Two belt covers close the sides of a robot's forearm. Each joint needs a seal against dust and splashes, IP54, with some reducer grease on the inside. That makes 800 a year.

Datum is the centre of the joint, x along the arm toward the wrist. The cover's outline is 469 × 96 mm with fully round ends, and its rim is 5 mm wide, with a boss 18 mm across, flush with the rim, at each screw. Ten M4 screws pass through at x = −181.5, −87.5, 6.5, 100.5 and 152.5, y = ±41. The forearm's face is milled flat. In it are a motor bay, x = −221.5 to 78.5 and 64 mm high, and a round reducer recess, 86 mm across at x = 186.5. A pocket for the motor's plate, 52 mm long, widens the bay to 84 mm at one place on each side. Belt and pulleys pass through both, so the seal must stay out of their way. Fitters take the covers off to change belts.

Ten screws on a flat milled face press evenly, so thin solid rubber works. NBR stands the grease. 1 mm is enough, squeezed by about a fifth, and the cover stays firmly seated.

The outer edge follows the cover. Along the bay the window is 68 mm high, 2 mm clear of the bay's edges. That leaves a band 14 mm wide, with at least 3.5 mm of rubber on both sides of each 4.5 mm screw hole; a strip only as wide as the rim would lie outside the screws. Over the plate's pocket 6 mm of the band still rests on metal. At the wrist end the window widens to 84 mm at the reducer, where there are no screws and the band can be narrow. Its edge hangs up to 1 mm over the 86 mm recess, well clear of the pulley, and 5 mm still rests on metal, as wide as the cover's rim.

The shape is symmetrical about its long axis, so the same piece fits left and right. It is cut from sheet in one stroke of a steel-rule die, holes included, and the screws hold it in place.

The part in FreeCAD (millimetres):

```python
"""Side gasket."""

import FreeCAD as App
import Part
from FreeCAD import Vector
import math

GASKET_T = 1  # the screws squeeze it by a fifth
CLEARANCE = {3: 3.4, 4: 4.5, 5: 5.5, 6: 6.6, 8: 9, 10: 11, 12: 13.5, 16: 17.5, 20: 22}


def outline(*points):
    """A face through rounded corners (x, y, radius)."""
    corners = [Vector(x, y, 0) for x, y, radius in points]
    arcs = []
    for i, (x, y, radius) in enumerate(points):
        corner = corners[i]
        back = (corners[i - 1] - corner).normalize()
        ahead = (corners[(i + 1) % len(corners)] - corner).normalize()
        half = back.getAngle(ahead) / 2
        reach = radius / math.tan(half)
        middle = (back + ahead).normalize() * (radius / math.sin(half) - radius)
        arcs.append((corner + back * reach, corner + middle, corner + ahead * reach))
    edges = []
    for i, (start, middle, end) in enumerate(arcs):
        edges.append(Part.Arc(start, middle, end).toShape())
        edges.append(Part.LineSegment(end, arcs[(i + 1) % len(arcs)][0]).toShape())
    return Part.Face(Part.Wire(edges))


COVER_R = 48
COVER_BACK = -373
COVER_HOLES = [(x - COVER_BACK / 2, z) for x in (-368, -274, -180, -86, -34) for z in (-41, 41)]
GASKET_RIM = [(u * (COVER_R - COVER_BACK / 2), v * COVER_R, COVER_R - 0.5) for u, v in ((-1, -1), (1, -1), (1, 1), (-1, 1))]
GASKET_WINDOW = [(-226, -34, 33), (150, -34, 10), (174, -42, 20), (229, -42, 41), (229, 42, 41), (174, 42, 20), (150, 34, 10), (-226, 34, 33)]
rim = GASKET_RIM
window = GASKET_WINDOW
t = GASKET_T
holes = COVER_HOLES
screw = 4

gasket = outline(*rim).extrude(Vector(0, 0, t))
gasket = gasket.cut(outline(*window).extrude(Vector(0, 0, t)))
for x, y in holes:
    gasket = gasket.cut(Part.makeCylinder(CLEARANCE[screw] / 2, t, Vector(x, y, 0)))

result = gasket
Part.show(result)
```
